Carrier for the controls inside a steel enclosure. It is screwed in first; the controls are then mounted and wired on it.

Datum: the enclosure's centre, x to the machine's right and z up, in mm.
- Four bosses with M6 threads at (±180, ±160). The room inside is 452 x 397.
- Four mounting rails, each with two M5 screws: (-157.5, 100) and (42.5, 100); (-157.5, -70) and (42.5, -70); (147.5, 50) and (147.5, -150); (77.5, 155) and (77.5, -45).
- Four M5 earth screws at z = -125, x = 12.5, 42.5, 72.5 and 102.5. They must have a lasting electrical path through the part.
- Load: about 3 kg of modules.
- The back cannot be reached once the part is in.
- Two a year.

With the back out of reach, every screw needs its thread in the plate itself. I take 5 mm steel: an M5 screw gets six turns, and 3 kg of modules does not bend it. The outline is laser-cut, and the twelve M5 holes are drilled and tapped.

The earth screws rule out paint. Zinc plating protects the steel and still conducts under a lug, so the whole plate is one earth point.

At 390 x 350 mm the plate leaves 31 mm at the sides and about 23 mm above and below, where cables can pass to the walls. That size puts the four 6.6 mm boss holes 15 mm from each edge. Corners are rounded to 4 mm, so that they do not cut insulation or hands.

The part in build123d (millimetres):

```python
"""Control mounting plate.

It is drawn flat about the enclosure's centre: x is the brief's x, and y is the brief's z.
Here z is the thickness; the controls sit on the face at z = 0, which looks toward -z.
"""

from build123d import *

BOX_X = 532.5
BOX_Z = 325
BOX_BOSSES = (180, 160)
BACKPLATE_W, BACKPLATE_H, BACKPLATE_T = 390, 350, 5
DIN_PITCH = 200
CONTROL_RAILS = [((-385, 275), (0, 0, 1)), ((-590, 425), (1, 0, 0)), ((-590, 255), (1, 0, 0)), ((-455, 380), (0, 0, 1))]
EARTH_SCREWS = {side: [(side * (430 + 30 * k), 200) for k in range(count)] for side, count in ((-1, 4), (1, 6))}  # a screw for each earth wire
UP = (0, 0, 1)
DOWN = (0, 0, -1)
RIGHT = (1, 0, 0)
BACK = (0, 1, 0)
HIGH = (Align.CENTER, Align.CENTER, Align.MAX)
CLEARANCE = {3: 3.4, 4: 4.5, 5: 5.5, 6: 6.6, 8: 9}
BOTH = (-1, 1)


def at(point, z=UP, x=None):
    """The place at point whose z axis (and x axis, if given) point that way."""
    return Location(Plane(point, x or (BACK if abs(tuple(z)[0]) > 0.99 else RIGHT), z))


def four(a, b):
    return [(s * a, t * b) for s in BOTH for t in BOTH]


def on(z, points):
    return [(x, y, z) for x, y in points]


def holes(points, way, d, depth):
    """Holes that enter at points, on a face that looks along way."""
    with Locations(*[at(p, way) for p in points]):
        Cylinder(d / 2, depth, align=HIGH, mode=Mode.SUBTRACT)


def flat_plate(w, h, t, points, d, r=2):
    with BuildPart() as part:
        with BuildSketch():
            RectangleRounded(w, h, r)
        extrude(amount=t)
        holes(on(t, points), UP, d, t)
    return part.part


def rail_screws(rails):
    return [(x + s * way[0] * DIN_PITCH / 2, z + s * way[2] * DIN_PITCH / 2) for (x, z), way in rails for s in BOTH]


side = -1
points = rail_screws(CONTROL_RAILS) + EARTH_SCREWS[-1]

with BuildPart() as part:
    add(flat_plate(BACKPLATE_W, BACKPLATE_H, BACKPLATE_T, four(*BOX_BOSSES), CLEARANCE[6], 4))
    holes([(x - side * BOX_X, z - BOX_Z, 0) for x, z in points], DOWN, 5, BACKPLATE_T)

result = part.part
```
